A spray nozzle hangs on a rod under a drone's motor pod, and the rod must swing aside when it hits the ground or is stowed; this part is the fixed half of that joint, 400 a year. From the level pivot axis, the pod's 3 mm floor has its underside 16 mm above, with two countersunk M3 holes 13 mm apart on a line square to the pivot; the rod's tongue is 6 mm thick with a 7 mm end radius and a 4.1 mm hole, and below it the rod carries a flat 22 mm face, 9.8 mm under the pivot. An M4 bolt with a 9 mm wave washer and a locking nut should hold the rod by about 0.5 N m of friction, and the rod must stop at 82° either way, in spray and wash water.

What matters here is steady friction and a definite stop. The piece is milled from 6061-T6 and anodised.

The fork is 6.2 mm wide for the 6 mm tongue, with two ears of 3.9 mm. Only one ear has a 4.1 mm bolt hole. The other is opened to 9.2 mm, so that bolt head and wave washer pass through it and press the tongue straight against the closed ear. The bolt then never has to bend the fork shut, and the spring alone sets the friction.

The stop is the head itself: 22 mm across, with its lower rim 8 mm above the pivot. At 82° that rim meets the rod's flat face, since 11 sin 82° - 8 cos 82° = 9.8 mm.

The head is 8 mm thick and tapped right through for the two M3 screws, which come down from inside the pod, so no screw head shows below.

CAD program (CadQuery, mm):

```python
"""Rod clevis."""

import cadquery as cq

SIDES = (1, -1)
LID_LOW = -21
ROD_PIVOT_Z, CLEVIS_D, CLEVIS_EAR, CLEVIS_SHOULDER, CLEVIS_SCREW_Y = -37, 22, 7, 8, 6.5
CLEVIS_GAP = 6.2
WAVE_SEAT = 9.2

CLEVIS_TOP = LID_LOW - ROD_PIVOT_Z


def eye(r, z):
    """A lug from height z to a round end about the origin, seen along x."""
    return (
        cq.Workplane("YZ")
        .moveTo(r, z)
        .lineTo(r, 0)
        .threePointArc((0, -r), (-r, 0))
        .lineTo(-r, z)
        .close()
    )


clevis = (
    cq.Workplane("XY", origin=(0, 0, CLEVIS_SHOULDER))
    .circle(CLEVIS_D / 2)
    .extrude(CLEVIS_TOP - CLEVIS_SHOULDER)
    .union(eye(CLEVIS_EAR, CLEVIS_SHOULDER).extrude(CLEVIS_EAR, both=True))
)
gap = (
    cq.Workplane("XY", origin=(0, 0, CLEVIS_SHOULDER))
    .rect(CLEVIS_GAP, 2 * CLEVIS_D)
    .extrude(-(CLEVIS_D + CLEVIS_SHOULDER))
)
clevis = (
    clevis.cut(gap)
    .cut(cq.Workplane("YZ").circle(4.1 / 2).extrude(-CLEVIS_D))
    .cut(cq.Workplane("YZ").circle(WAVE_SEAT / 2).extrude(CLEVIS_D))  # head and washer pass this ear, so that the bolt squeezes the tongue against the other
)
screws = (
    cq.Workplane("XY", origin=(0, 0, CLEVIS_TOP))
    .pushPoints([(0, s * CLEVIS_SCREW_Y) for s in SIDES])
    .circle(3 / 2)
    .extrude(-(CLEVIS_TOP - CLEVIS_SHOULDER))
)

result = clevis.cut(screws)
```
